One of these panels stands on each side of a quadcopter's camera and carries half of its 20 g through two soft damping balls, whose grooves are 1.6 mm wide and 2.5 mm in diameter. It stands between two 1.6 mm decks that posts hold 24.8 mm apart, in slots 1.8 x 5.9 mm; from the slot's centre on the lower deck's upper face (y aft, z up), the balls sit at (-4.5, 21.8) and (-5.2, 3.6), and a 1.5 mm hex key must reach a screw at (-7.1, 12). A sleeve round a post fills everything ahead of y -8.8, an arm passes behind y 10.5, cooling air should get through, and 4,000 are needed a year.

The balls' grooves call for a 1.6 mm panel, and 10 g a side is hardly a load, so this is routed glass-epoxy sheet. A flat panel also serves both sides.

The decks should clamp it, or it will rattle in its slots. I make the shoulders 24.88 mm apart, 0.04 mm proud of the posts at each end, so that they are nipped when the screws are tightened. The tabs are 5.7 mm long and end flush with the decks' outer faces. A relief of 0.55 mm radius in each corner lets the shoulders seat.

The balls' holes are 2.5 mm. The key's hole would be 2.2 mm across and only 1.5 mm from the front edge, which leaves a web of 0.4 mm. I open it into a notch instead. Five slots 1.3 mm wide let air through to the camera.

CAD program (CadQuery, mm):

```python
"""Side plate. Drawn flat: its x and y are the aircraft's y and z. The slot's centre on the lower deck's upper face is at (-6.4, 7.6)."""

import cadquery as cq

PLATE_T, CENTRE_T = 1.6, 1.8
ARM_T = 3
STANDOFF_L = 20
Z_BOTTOM = 6
Z_ARM = Z_BOTTOM + PLATE_T
Z_CENTRE = Z_ARM + ARM_T
Z_DECK = Z_CENTRE + CENTRE_T
Z_TOP = Z_DECK + STANDOFF_L
Z_ROOF = Z_TOP + PLATE_T
TAB_Y = -6.4
TAB_L = 5.7
RELIEF_R = 0.55
SHOULDER_NIP = 0.04  # the shoulders stand this much proud of the posts between the decks at each end, and are clamped
TILT_KEY_D = 2.2  # the hex key's way through the panel to the camera's screw
Z_SIDE = (Z_ARM - SHOULDER_NIP, Z_TOP + SHOULDER_NIP)
SIDE_EDGE = [(-15, Z_SIDE[0], 0.5), (TAB_Y - TAB_L / 2, Z_SIDE[0], 0), (TAB_Y - TAB_L / 2, Z_BOTTOM, 0.3), (TAB_Y + TAB_L / 2, Z_BOTTOM, 0.3),
             (TAB_Y + TAB_L / 2, Z_SIDE[0], 0), (0.7, Z_SIDE[0], 1.5), (0.7, 15.6, 1), (3, 18, 1), (3, Z_SIDE[1], 1.8), (TAB_Y + TAB_L / 2, Z_SIDE[1], 0),
             (TAB_Y + TAB_L / 2, Z_ROOF, 0.3), (TAB_Y - TAB_L / 2, Z_ROOF, 0.3), (TAB_Y - TAB_L / 2, Z_SIDE[1], 0), (-15, Z_SIDE[1], 0.5)]
VENT_W = 1.3
SIDE_VENTS = [(-3.1, 26.5, 8.3), (-3.1, 23.35, 8.3), (-3.1, 20.2, 8.3), (-3.7, 15, 5.1), (-3.7, 11.85, 5.1)]  # y, z, length
PIVOT = (-13.5, 19.6)
DAMPERS = [(-10.9, 29.4), (-11.6, 11.2)]  # y, z
DAMPER_NECK = 2.5

corners = [(y, z) for y, z, _ in SIDE_EDGE]
outline = cq.Sketch().polygon(corners + corners[:1])
for y, z, length in SIDE_VENTS:
    outline = outline.push([(y, z)]).slot(length - VENT_W, VENT_W, mode="s").reset()
outline = (
    outline
    .push([(SIDE_EDGE[0][0], PIVOT[1])])
    .slot(2 * (PIVOT[0] - SIDE_EDGE[0][0]), TILT_KEY_D, mode="s")
    .reset()
    .push(DAMPERS)
    .circle(DAMPER_NECK / 2, mode="s")
    .reset()
    .push([(TAB_Y + side * (TAB_L / 2 + RELIEF_R), z) for side in (1, -1) for z in Z_SIDE])
    .circle(RELIEF_R, mode="s")  # reliefs let the shoulders seat
    .reset()
)

plate = cq.Workplane("XY").placeSketch(outline).extrude(PLATE_T)
for y, z, radius in SIDE_EDGE:
    if radius:
        plate = plate.edges("|Z").edges(cq.selectors.NearestToPointSelector((y, z, PLATE_T / 2))).fillet(radius)

result = plate
```
